Design the fork that carries the drone's camera drum and turns with the pan motor. All sizes are in mm from the centre of the ball.

The pan motor's face, 46 diameter, is 58 above, with four M2.5 threads on a 30 circle. The drum turns on a level axis across; it has a radius of 49.7 and reaches ±27 along that axis. On one side a 35 mm tilt motor ends 28 out, with three M2.5 threads on a 20 circle. On the other a 9.9 mm axle, fixed to the fork, carries the drum's bearing. Two rounded covers are bonded outside the fork, to complete a half ball of 100 below the tilt axis and a cylinder of 100 above it. Two 1 mm wires run from the pan motor's hollow shaft to the tilt motor.

The drum is light, about 0.2 kg, and sees 3.8 g. Peak torques are 0.3 N m in pan and 0.12 in tilt. Forty a year.

At 3.8 g the drum pulls with only 7.5 N, so room decides the shape. Between drum and ball there is little: the arms start 28 mm out, 1 mm clear of the drum, and are 3.5 mm thick. Their edges follow the 100 mm ball up to the tilt axis and rise straight from there to the disc, which leaves them about 80 mm wide from the tilt axis up and stiff for their thickness.

A 4 mm disc joins them at the top, 54 to 58 mm above centre, and passes over the drum with 4.3 mm to spare. Motor screws go through 2.9 mm holes in disc and arm. The far arm has a 10 mm hole for the axle.

Wires come down a 12 mm hole in the disc, cross the arm by a 7 mm hole near its top, run outside under the cover and enter the motor through an 8 mm hole.

Sintered PA12 makes disc and arms as one piece, with no joint to disturb alignment.

The part in CadQuery (millimetres):

```python
"""Turret yoke."""

import math
import cadquery as cq

CLEAR = {2.5: 2.9, 3: 3.4, 4: 4.5, 5: 5.5, 6: 6.6, 8: 9}  # clearance holes
BALL_D = 100
ARM_Y = (28, 31.5)
YOKE_Z = (54, 58)
PAN_BOLTS = 30
TILT_BOLTS = 20


def block(xs, ys, zs):
    """A box between limits."""
    size = [abs(b - a) for a, b in (xs, ys, zs)]
    return cq.Workplane("XY").box(*size, centered=False).translate((min(xs), min(ys), min(zs)))


def yoke_body():
    r = BALL_D / 2
    return (
        cq.Workplane("XZ")
        .moveTo(0, -r)
        .threePointArc((r * math.sqrt(0.5), -r * math.sqrt(0.5)), (r, 0))
        .lineTo(r, YOKE_Z[1])
        .lineTo(0, YOKE_Z[1])
        .close()
        .revolve(360, (0, 0, 0), (0, 1, 0))
    )


part = yoke_body()
for ys in ((-60, -ARM_Y[1]), (-ARM_Y[0], ARM_Y[0]), (ARM_Y[1], 60)):
    part = part.cut(block((-60, 60), ys, (-60, YOKE_Z[0])))

top = cq.Workplane("XY", origin=(0, 0, YOKE_Z[0]))
part = part.cut(top.circle(12 / 2).extrude(5))
part = part.cut(top.polarArray(PAN_BOLTS / 2, 45, 360, 4).circle(CLEAR[2.5] / 2).extrude(5))

arm = cq.Workplane("XZ", origin=(0, ARM_Y[0], 0))
part = part.cut(arm.circle(8 / 2).extrude(-5))
part = part.cut(arm.polarArray(TILT_BOLTS / 2, 90, 360, 3).circle(CLEAR[2.5] / 2).extrude(-5))

part = part.cut(cq.Workplane("XZ", origin=(0, -ARM_Y[0], 0)).circle(10 / 2).extrude(5))
part = part.cut(cq.Workplane("XZ", origin=(0, 0, YOKE_Z[0] - 5)).circle(7 / 2).extrude(40, both=True))

result = part
```
